A short upright tube, 19 mm outside and 17 mm in the bore, stands on the 19 mm round top of a lamp's arm, and this part goes between them. It must centre the tube and give the joint a clean line, since the hand pushes the lamp here. With the arm's top face as datum, an M10 x 1 threaded rod stands up through the middle and clamps the whole stack from above; sideways pushes reach about 7 N before the lamp tips. Every lamp has one, which makes 20,000 a year, used indoors and in plain sight.

The part is a small turned ring with a spigot, cut from brass bar and tapped in the same set-up. Its visible band is 20 mm across and 2.5 high. Standing 0.5 mm proud of the 19 mm parts above and below, it hides any small offset between them.

The spigot rises 3 mm into the tube. At 16.7 mm it has 0.15 mm a side in the 17 mm bore: it drops in by hand, yet keeps the tube central. The tube's end rests on the band, which passes on the clamping force.

The thread runs through all 5.5 mm, so the ring screws down the rod and sits on the arm by itself while the tube is added. Outer edges are chamfered by 0.3 mm for the hand, then the ring is brushed and nickel plated.

CAD program (CadQuery, mm):

```python
"""Riser ring."""

import cadquery as cq

EDGE = 0.3
ARM_M = 10
RING_D, RING_H = 20, 2.5
SPIGOT_D, SPIGOT_L = 16.7, 3  # centres the riser

result = (
    cq.Workplane("XY")
    .circle(RING_D / 2)
    .extrude(RING_H)
    .edges("%CIRCLE")
    .chamfer(EDGE)
    .faces(">Z")
    .workplane()
    .circle(SPIGOT_D / 2)
    .extrude(SPIGOT_L)
    .faces(">Z")
    .edges()
    .chamfer(EDGE)
    .faces(">Z")
    .workplane()
    .hole(ARM_M)
)
```
